Design the sides and back of a truck's control cabinet, open at the front for a door. Floor, roof and two rear hanger bars are welded on. Datum: centre line, front face, underside of the 3.04 mm floor.

- Washers of the hanging screws limit the width to 574 mm.
- Back: four M6 rubber mounts at ±212, heights 100 and 670, for a plate 470 x 635.
- Both sides: filter with a 92 mm square cut-out, 180 back, 120 up, M4 screws 130 apart; stop button, 22.5 hole, 165 back, 235 up.
- Right side: key switch, 22.5 hole with a 3.2 notch, 165 back, 350 up; hinges with M5 screws 27 back, at 95, 125, 605 and 635 up.
- Left front: a 12 x 4 latch tongue enters 265 from the centre, 355 up, and turns down behind the edge.
- Hinge and filter screws are driven from outside, with the cabinet full.
- 60 a year.

Back, sides and front edges fold from one sheet with four bends, so no upright corner needs welding. I laser-cut it from 3.04 mm mild steel and bend it to R4.

At 570 wide it stays 2 mm clear of the washers on each side. It is 401 deep and 729 high between floor and roof.

At the front, 40 mm lips turn inwards. They stiffen the open side and give the latch something to grip. The opening between them is 490 wide, so the 470 mm mounting plate goes in from the front. A 16 mm notch in the left lip lets the tongue through before it turns down behind.

With the cabinet full, a nut inside is hard to hold, so the hinge and filter holes are sized for clinch nuts: 6.4 mm for M5 and 5.4 mm for M4. The key switch's notch keeps its body from turning with the key.

The model, in build123d:

```python
"""Cabinet wrap. x runs across from the centre line, y to the back, z up from the ground.
The cabinet's front face lies at y = 10, and the underside of its floor at z = 1150."""

from build123d import *

T_SHEET = 3.04
T_STRAP = 6.35
T_PLATE = 12.7
R_SHEET = 4
CLEARANCE = {3: 3.4, 4: 4.5, 5: 5.5, 6: 6.6, 8: 9, 10: 11, 12: 13.5, 16: 17.5}
CLINCH = {4: (5.4, 7.9, 2), 5: (6.4, 8.7, 2), 6: (8.7, 11, 4)}  # self-clinching nuts: hole, body, height
SIDES = (-1, 1)  # left and right of a middle, or below and above it
BULKHEAD_Y = 405
MAST_FRONT = BULKHEAD_Y + T_PLATE
CABINET_X, CABINET_Y, CABINET_Z, CABINET_LIP = 285, (10, MAST_FRONT - T_STRAP), (1150, 1885), 245
DOOR_X = 240
DOOR_POST = (50.8, 38.1)
DOOR_Y = CABINET_Y[0] - DOOR_POST[1]
DOOR_MID = DOOR_Y + DOOR_POST[1] / 2
HINGE_Z = (1260, 1770)
HINGE_SCREW_Y, HINGE_PITCH = (CABINET_Y[0] + 27, DOOR_MID), 30  # on the cabinet, on the door
LATCH_AT = (-DOOR_X - DOOR_POST[0] / 2, 1505)
LATCH_NOTCH = 16
BUTTON_HOLE = 22.5
SIDE_STOP_AT = (175, 1385)
VENT_AT = (190, 1270)
VENT_HOLE = 92
VENT_PITCH = 130
KEY_SWITCH_AT, KEY_NOTCH = (175, 1500), (3.2, 13)  # off, automatic and manual, on the right side
ISOLATORS = [(s * 212, z) for s in SIDES for z in (1250, 1820)]


def rect(u0, u1, v0, v1, radius=0, mode=Mode.ADD):
    """A rectangle by its edges, in the open sketch."""
    with Locations(((u0 + u1) / 2, (v0 + v1) / 2)):
        if radius:
            RectangleRounded(abs(u1 - u0), abs(v1 - v0), radius, mode=mode)
        else:
            Rectangle(abs(u1 - u0), abs(v1 - v0), mode=mode)


def rod(d, start, end, at=((0, 0),), plane=Plane.XY, mode=Mode.ADD):
    """Round bars or bores square to a plane, from start to end along its normal, in the open part."""
    with Locations(*[plane.location * Pos(u, v, (start + end) / 2) for u, v in at]):
        Cylinder(d / 2, abs(end - start), mode=mode)


def bore(d, start, end, at=((0, 0),), plane=Plane.XY):
    rod(d, start, end, at, plane, Mode.SUBTRACT)


def bent(points, t, radius):
    """The section of a bent sheet: the points run along one face, and the sheet lies to their left."""
    near = [Vector(p) for p in points]
    ways = [(b - a).normalized() for a, b in zip(near, near[1:])]
    lefts = [Vector(-w.Y, w.X) for w in ways]
    shifts = [lefts[0], *[(a + b) / (1 + a.dot(b)) for a, b in zip(lefts, lefts[1:])], lefts[-1]]
    far = [p + s * t for p, s in zip(near, shifts)]
    with BuildSketch() as section:
        Polygon(*[(p.X, p.Y) for p in near + far[::-1]], align=None)
        for k in range(1, len(near) - 1):
            outer, inner = (near[k], far[k]) if ways[k - 1].cross(ways[k]).Z > 0 else (far[k], near[k])
            fillet(section.vertices().sort_by_distance(outer)[0], radius + t)
            fillet(section.vertices().sort_by_distance(inner)[0], radius)
    return section.sketch


def across_at(y):
    """The plane through y that looks to the front."""
    return Plane.XZ.offset(-y)


CABINET_HINGE_HOLES, DOOR_HINGE_HOLES = [[(y, z + s * HINGE_PITCH / 2) for z in HINGE_Z for s in SIDES] for y in HINGE_SCREW_Y]

(y0, y1), (z0, z1), x = CABINET_Y, CABINET_Z, CABINET_X
with BuildPart() as wrap:
    with BuildSketch(Plane.XY.offset(z0 + T_SHEET)):
        add(bent([(CABINET_LIP, y0), (x, y0), (x, y1), (-x, y1), (-x, y0), (-CABINET_LIP, y0)], T_SHEET, R_SHEET))
    extrude(amount=z1 - z0 - 2 * T_SHEET)
    with BuildSketch(Plane.YZ):
        with Locations(VENT_AT):
            RectangleRounded(VENT_HOLE, VENT_HOLE, 3)
            with GridLocations(VENT_PITCH, 0, 2, 1):
                Circle(CLINCH[4][0] / 2)
        with Locations(SIDE_STOP_AT):
            Circle(BUTTON_HOLE / 2)
    extrude(amount=x, both=True, mode=Mode.SUBTRACT)
    bore(CLINCH[5][0], x - T_SHEET, x, CABINET_HINGE_HOLES, Plane.YZ)
    with BuildSketch(Plane.YZ.offset(x)):
        with Locations(KEY_SWITCH_AT):
            Circle(BUTTON_HOLE / 2)
            Rectangle(*KEY_NOTCH, align=(Align.CENTER, Align.MIN))
    extrude(amount=-T_SHEET, mode=Mode.SUBTRACT)
    with BuildSketch(across_at(y0)):  # the latch's tongue passes this notch, and turns down behind the lip
        rect(LATCH_AT[0] - LATCH_NOTCH / 2, 0, LATCH_AT[1] - LATCH_NOTCH / 2, LATCH_AT[1] + LATCH_NOTCH / 2, 3)
    extrude(amount=-T_SHEET, mode=Mode.SUBTRACT)
    bore(CLEARANCE[6], 0, T_SHEET, ISOLATORS, across_at(y1))

result = wrap.part
```
